Please close the bottom of a small upright mast with a removable plate. The mast is a cage of four 20 mm square tubes, 170 x 230 mm outside. Inside it a carriage runs on four 12 mm guide rods. These go in from below, after the carriage, and the plate then fixes their lower ends.

From the mast's centre, the rods stand at ±57 mm across the 170 side and ±55 mm along the 230 side. Each has an M6 thread in its end. Four more M6 threads, in the feet of the tubes, lie at ±74.5 and ±104.5 mm. Rods and tubes end in one plane.

Each rod pushes sideways with up to 100 N. Hedge clippings fall through the cage all day and must not pile up. It works in the rain, on 150 machines a year.

The plate only has to hold four rod ends in place against 100 N each, so it can be thin and mostly open. I cut it from 4 mm S235, 170 x 230 like the cage, with corners of 3 mm.

Eight 7 mm holes take M6 screws from below, four into the tubes and four into the rods. The half millimetre of play round each screw lets the rods find their own line in the carriage's bushings before they are tightened. Smaller holes could pull a rod out of parallel.

A window of 90 x 160 with 15 mm corners lets the clippings drop through. It leaves 8.5 mm of steel beside each rod's hole and a rim 35 to 40 mm wide all round.

The plate stays separate from the welded mast, because the rods go in through that end. It is tumbled and powder coated.

The part in build123d (millimetres):

```python
"""Mast foot plate."""

from build123d import *

corners = lambda size: [(i * size[0] / 2, j * size[1] / 2) for i in (-1, 1) for j in (-1, 1)]
TUBE_WALL = 2
MAST_W = 170
MAST_D = 230
MAST_TUBE = 20
MAST_PLATE_T = 4
MAST_RODS = [(x, y) for x in (-57, 57) for y in (-55, 55)]
PLUG_W = 15
MAST_PLUGS = corners((MAST_W - 2 * MAST_TUBE + 2 * TUBE_WALL + PLUG_W, MAST_D - 2 * MAST_TUBE + 2 * TUBE_WALL + PLUG_W))
CUT = Mode.SUBTRACT


def circles(points, d, mode=CUT):
    with Locations(*points):
        Circle(d / 2, mode=mode)


with BuildPart() as part:
    with BuildSketch():
        RectangleRounded(MAST_W, MAST_D, 3)
        circles(MAST_RODS + MAST_PLUGS, 7)
        RectangleRounded(90, 160, 15, mode=CUT)  # clippings fall through
    extrude(amount=MAST_PLATE_T)

result = part.part
```
